A telepresence robot gestures with rigid hands, and this is the left one, 20 a year, for indoor use. It fits the end of a forearm made of two parallel covers, 3 mm thick, 29 mm wide and 29 mm apart inside, one in front and one behind; each has three 2.3 mm holes in a level row at 7.3 mm pitch, 5 mm above its lower end, for 2 mm pins that run through both covers. The palm faces the body with the thumb forward, the hand should reach 80 to 95 mm below the covers, and it carries nothing beyond its own weight and light knocks.

A hand is a free shape and only 20 are needed, so I print it in blue PLA. It lies on its back with the palm up. The layers then run along the fingers, which would snap more easily across layers. Only the edge of the cuff's lip touches the bed: the tenon lies 3 mm above it, and palm, thumb and fingers higher still, so the whole hand needs support under it.

A tenon 28.4 mm wide fits between the covers with 0.3 mm of play on each side. Three 2.2 mm bores take the pins, which are glued here and sit loose in the covers. Below the tenon, a cuff with a thin lip measures 36 mm front to back, so in the middle it just covers the 35 mm over the two covers. From side to side it measures 25 mm and its corners are round, so the corners of the 29 mm wide covers stay in sight.

The palm is blended through five rounded sections. Four fingers of 6.8 mm diameter stand at 9 mm pitch, which leaves at least 2.2 mm between them, and the longest ends 86 mm below the cuff's top face. Shallow grooves mark the knuckles.

CAD program (build123d, mm):

```python
"""Left hand. About the middle of the wrist, which is the cuff's top face, 0.3 mm below the covers' lower end; the palm faces -X, and the front is -Y."""

from build123d import *

LEAD_IN = 0.5
PIN_BORE = 2.2
BOX = 29.0  # between the front and rear cover of a limb
PIN_PITCH, PIN_UP = 7.3, 5.0
WRIST_PLAY = 0.3  # between the printed hand and each cover
TENON = (19.0, BOX - 2 * WRIST_PLAY, 10.0)  # thick, wide, high
CUFF, CUFF_R = (21.0, 32.0, 10.0), 8.0  # thick, wide, high
CUFF_LIP, CUFF_FLARE = (2.0, 0.6), 3.0  # how far it stands out under the covers and how thick; height of the slope below it
PALM = [(-8.0, 16.5, 30.0), (-20.0, 17.0, 33.0), (-33.0, 17.5, 35.5), (-44.0, 17.0, 37.0), (-48.0, 15.5, 36.5)]  # z, thick, wide
FINGER_D = 6.8
KNUCKLE = (0.35, 1.6)  # depth and half width of its groove
FINGERS = [(0.5, -13.5, 82.0), (3.5, -4.5, 86.0), (3.5, 4.5, 85.0), (0.5, 13.5, 81.0)]  # x, y, tip below the wrist
FINGER_ROOT = -44.0
THUMB_D, THUMB_L, THUMB_ROOT, THUMB_WAY = 7.2, 42.0, (-1.0, -9.5, -18.0), (-14.5, -24.0, -30.0)


def digit(root, way, length, d, knuckle):
    """A round finger with a groove at its knuckle."""
    r, (groove, half) = d / 2, KNUCKLE
    place = Plane(root, z_dir=way)
    with BuildSketch(Plane(root, x_dir=place.x_dir, z_dir=-place.y_dir), mode=Mode.PRIVATE) as section:
        with BuildLine():
            Polyline((0, length), (0, 0), (r, 0), (r, knuckle - half))
            ThreePointArc((r, knuckle - half), (r - groove, knuckle), (r, knuckle + half))
            Line((r, knuckle + half), (r, length - r))
            RadiusArc((r, length - r), (0, length), -r)
        make_face()
    revolve(section.sketch, Axis(root, way))


(thick, wide, high), (lip, lip_high) = CUFF, CUFF_LIP
with BuildPart() as part:
    for z, across, along in PALM:
        with BuildSketch(Plane.XY.offset(z)):
            RectangleRounded(across, along, 0.45 * across)
    loft()
    with BuildSketch():
        RectangleRounded(thick, wide, CUFF_R)
    extrude(amount=-high)
    with BuildSketch():
        RectangleRounded(thick + 2 * lip, wide + 2 * lip, CUFF_R + lip)
    extrude(amount=-lip_high)
    for z, out in ((lip_high, lip), (lip_high + CUFF_FLARE, 0)):
        with BuildSketch(Plane.XY.offset(-z)):
            RectangleRounded(thick + 2 * out, wide + 2 * out, CUFF_R + out)
    loft(ruled=True)
    with BuildSketch():
        Rectangle(*TENON[:2])
    extrude(amount=TENON[2])
    chamfer(part.edges().group_by(Axis.Z)[-1], LEAD_IN)
    for x, y, tip in FINGERS:
        length = tip + FINGER_ROOT
        digit((x, y, FINGER_ROOT), (0, 0, -1), length, FINGER_D, 0.5 * length)
    digit(THUMB_ROOT, THUMB_WAY, THUMB_L, THUMB_D, 0.55 * THUMB_L)
    with BuildSketch(Plane.XZ):
        with Locations((0, PIN_UP + WRIST_PLAY)), GridLocations(PIN_PITCH, 0, 3, 1):
            Circle(PIN_BORE / 2)
    extrude(amount=BOX / 2, both=True, mode=Mode.SUBTRACT)

result = part.part
```
